Two joints of a robot use the same intermediate gear shaft, 4,000 a year. It takes torque from a large first-stage wheel and drives the joint's last wheel. Distances run from the outer face of the first bearing.
- Roller bearings, 25 mm bore and 15 mm wide, at 0 to 15 and 90 to 105 mm.
- Last wheel: module 3, 40 mm wide, at 20 to 60 mm. It has 90 teeth at 156 mm centres in one joint and 72 at 129 mm in the other, both with a profile shift of -0.3.
- First-stage wheel: 32 mm H6 bore, at 62 to 86 mm, slotted for a 10 × 8 × 22 key.
- Peak torque 505 N m, reversing, without play.
- Oil bath.

Both centre distances lead to 14 teeth. Their root is only 36.3 mm across, so a loose pinion on a 32 mm shaft would have 2 mm of wall. I therefore cut the teeth into the shaft itself. It is 16MnCr5, turned, hobbed, case hardened, and ground on fits and flanks.

The teeth run from 18 to 62 mm and overlap the wheel by 2 mm at each end. Their end is also the shoulder for the first-stage wheel. That wheel's seat is 32.08 mm h5, which makes it 0.053 to 0.080 mm tight. The fit carries the reversing torque, and the 5 mm deep keyway is only a safeguard. At 505 N m the 32 mm section has 78 MPa in torsion, before the keyway.

The journals are 25.01 mm, a light press for the inner rings. A 3 mm collar keeps the first ring off the teeth.

CAD program (CadQuery, mm):

```python
"""Pinion shaft."""

import math
import cadquery as cq

HEAVY = 0.08
FINE = 0.01
PINION_BEARING = (25, 52, 15)  # bore, outside, width
SHAFT_PINION = (3, 14, 0.3)  # module, teeth, shift
BACKLASH = 0.03
WHEEL_WIDE = 40
MIDDLE_START = 62
FAR_BEARING = 90
MIDDLE_BORE = 32
MIDDLE_SEAT = MIDDLE_BORE + HEAVY  # the middle wheel's fit carries the torque both ways without play; its key is only a safeguard

bore, _, bearing_width = PINION_BEARING
m, z, shift = SHAFT_PINION
edge = 0.5
start = bearing_width + 3
length = FAR_BEARING + bearing_width


def polar(radius, angle):
    return radius * math.cos(math.radians(angle)), radius * math.sin(math.radians(angle))


def tip_diameter(module, teeth, shift):
    return module * (teeth + 2 + 2 * shift)


# The turned body, as (radius, height)
journal = (bore + FINE) / 2
collar = MIDDLE_BORE / 2
blank = tip_diameter(m, z, shift) / 2
seat = MIDDLE_SEAT / 2
shaft = (
    cq.Workplane("XZ")
    .polyline([
        (0, 0),
        (journal - edge, 0),
        (journal, edge),
        (journal, bearing_width),
        (collar - edge, bearing_width),
        (collar, bearing_width + edge),
        (collar, start),
        (blank - edge, start),
        (blank, start + edge),
        (blank, MIDDLE_START - edge),
        (blank - edge, MIDDLE_START),
        (seat, MIDDLE_START),
        (seat, FAR_BEARING - edge),
        (seat - edge, FAR_BEARING),
        (journal, FAR_BEARING),
        (journal, length - edge),
        (journal - edge, length),
        (0, length),
    ])
    .close()
    .revolve(360, (0, 0), (0, 1))
)

# Involute gaps cut into the blank, with a tooth on +x
pressure = math.radians(20)
base, root, tip = m * z / 2 * math.cos(pressure), m * (z / 2 - 1.25 + shift), blank + 0.2


def flank(r, side):
    roll = math.acos(base / max(r, base))
    half = (m * (math.pi / 2 + 2 * shift * math.tan(pressure)) - BACKLASH) / (m * z) + math.tan(pressure) - pressure - math.tan(roll) + roll
    return polar(r, 180 / z + side * (180 / z - math.degrees(half)))


def along(f, side):
    return flank(base + (tip - base) * f, side)


gap = (
    cq.Workplane("XY", origin=(0, 0, start))
    .moveTo(*flank(root, 1))
    .lineTo(*along(0, 1))
    .threePointArc(along(0.12, 1), along(0.3, 1))
    .threePointArc(along(0.65, 1), along(1, 1))
    .threePointArc(flank(tip, 0), along(1, -1))
    .threePointArc(along(0.65, -1), along(0.3, -1))
    .threePointArc(along(0.12, -1), along(0, -1))
    .lineTo(*flank(root, -1))
    .threePointArc(flank(root, 0), flank(root, 1))
    .close()
    .extrude(WHEEL_WIDE + 4)
)
for k in range(z):
    shaft = shaft.cut(gap.rotate((0, 0, 0), (0, 0, 1), 360 / z * k))

# The keyway, 10 wide, 22 long and 5 deep
keyway = (
    cq.Workplane("YZ", origin=(MIDDLE_BORE / 2 + 1, 0, MIDDLE_START + 14))
    .slot2D(22, 10, 90)
    .extrude(-6)
)

result = shaft.cut(keyway)
```
